- Joins a track sprocket to its drive shaft on a small carrier.
- Datum: the sprocket's mid-plane on the shaft's axis; z outward.
- Shaft: 30 mm, with a parallel key 8 x 7 x 36 that stands 3 mm proud.
- Inner end: bears on a guard of 94 mm diameter at z = -20; stay within that diameter.
- Outer end: a washer of 44 mm diameter and an M10 bolt clamp the hub at z = +20.
- Sprocket: flat plate, 15 thick, with bore and screw holes to suit. It wears, and must come off outward with the washer and hub left in place.
- Torque: 135 Nm steady, 270 Nm peak, both ways.
- Mud and wet grass.
- 40 a year.

Changing the sprocket over the washer settles the shape. The seat for the plate has to be larger than 44 mm, so it is a 48 mm spigot, open to the outside, with a flange behind it.

The flange is 82 mm across and 12.5 mm thick, and its face lies at z = -7.5, where the 15 mm plate rests. Five M8 threads on a 66 mm circle hold the plate. At the peak each screw's share is 270 / 0.033 / 5 = 1.6 kN. The circle leaves 2.5 mm between a 13 mm screw head and the spigot.

The full 40 mm length holds the 36 mm key. At 270 Nm its side carries 18 kN on 36 x 3 mm, or 167 MPa, which calls for a medium-carbon steel: C45.

The hub is turned from a sawn slug, drilled and tapped, and the keyway is broached through. Both ends of the bore have a 0.5 mm lead-in.

The model, in CadQuery:

```python
"""Sprocket hub."""

import cadquery as cq

SPROCKET_W = 15
LEAD_IN = 0.5
SHAFT_D = 30
SPROCKET_HUB = (-20, 20)
SPROCKET_HUB_D = 48
SPROCKET_FLANGE_D = 82
SPROCKET_PCD = 66
SPROCKET_SPOKES = 5
KEY_W = 8
KEYWAY_TOP = 18.3
KEYWAY_R = 0.5
KEYWAY_W = KEY_W + 0.04


def hub_hole(d, z0, z1):
    """Section points of a bore with a lead-in at each end."""
    return [(d / 2 + LEAD_IN, z0), (d / 2, z0 + LEAD_IN), (d / 2, z1 - LEAD_IN), (d / 2 + LEAD_IN, z1)]


def make_sprocket_hub():
    (low, high), spigot, flange = SPROCKET_HUB, SPROCKET_HUB_D / 2, SPROCKET_FLANGE_D / 2
    hub = (
        cq.Workplane("XZ")
        .polyline([
            (flange - 1, low),
            (flange, low + 1),
            (flange, -SPROCKET_W / 2),
            (spigot, -SPROCKET_W / 2),
            (spigot, high - 1),
            (spigot - 1, high),
            *reversed(hub_hole(SHAFT_D, low, high)),
        ])
        .close()
        .revolve(360, (0, 0, 0), (0, 1, 0))
    )
    keyway = (
        cq.Workplane("XY", origin=(0, 0, low))
        .box(KEYWAY_TOP, KEYWAY_W, high - low, centered=(False, True, False))
        .edges("|Z")
        .fillet(KEYWAY_R)
    )
    screws = (
        cq.Workplane("XY", origin=(0, 0, low))
        .polarArray(SPROCKET_PCD / 2, 0, 360, SPROCKET_SPOKES)
        .circle(4)  # M8
        .extrude(high - low)
    )
    return hub.cut(keyway).cut(screws)


result = make_sprocket_hub()
```
